When a regulator's outlet pressure is too high, its diaphragm lifts off the valve stem and air escapes through this part. It also holds the diaphragm to its plate. Heights count from the diaphragm's underside.

- Diaphragm: rubber, 1 mm thick, 7 mm hole; to be squeezed to 0.8 mm, airtight.
- Plate on top of it: 1.21 mm steel, 7.2 mm hole.
- Spring on the plate: 10.4 mm inside diameter.
- Valve stem from below: 3 mm brass with a 90° conical tip, whose point would lie at −0.3 mm. It presses up with 32 N and must seal.
- Body floor: at −2.8 mm, with a 3.2 mm hole for the stem. The part must stop there after moving 1.2 mm down, under 270 N.
- Escaping air leaves upwards, into the spring's space.
- Moist, slightly oily air, 5 to 50 °C.
- 200,000 sets a year, one in each.

Three jobs meet here: a valve seat, a stop and a rivet. Acetal suits all three. It is smooth and hard enough to seal against brass, takes up no water to speak of, and can be formed by heat after moulding.

A 13 mm disc lies under the rubber. It is 1.6 mm thick, which leaves exactly the 1.2 mm of travel above the floor. There 270 N over π/4 × (13² − 3.2²) = 125 mm² is 2.2 MPa.

The 7 mm shank passes through rubber and plate. Its end is heat-staked into a 9.6 mm head that holds the rubber at 0.8 mm and still fits inside the spring.

A 90° cone, 2.6 mm wide at the mouth, receives the stem's tip and leads to a 1.5 mm hole. The stem presses on it with 32/(π/4 × (2.6² − 1.5²)) = 9 MPa. Above the hole a 4 mm well lets the air out and leaves the shank a 1.5 mm wall, close to the disc's thickness, which cools more evenly than a solid shank.

The part in CadQuery (millimetres):

```python
"""Relief seat."""

import cadquery as cq

SMALL_HOLE = 1.5  # lets the escaping air through
MEMBRANE = 1
SQUEEZE = 0.2
DISC_T = 1.21
RELIEF_D, RELIEF_T, RELIEF_SHANK, RELIEF_HEAD, RELIEF_HEAD_H, RELIEF_CONE = 13, 1.6, 7, 9.6, 1.2, 2.6

grip = MEMBRANE - SQUEEZE + DISC_T
well, head = 4, RELIEF_HEAD_H

result = (
    cq.Workplane("XY")
    .circle(RELIEF_D / 2)
    .extrude(-RELIEF_T)
    .faces(">Z")
    .workplane()
    .circle(RELIEF_SHANK / 2)
    .extrude(grip)
    .faces(">Z")
    .workplane()
    .circle(RELIEF_HEAD / 2)
    .extrude(head)
    .faces(">Z")
    .workplane()
    .hole(well, grip + head - 1)
    .faces("<Z")
    .workplane()
    .cskHole(SMALL_HOLE, RELIEF_CONE, 90)
)
```
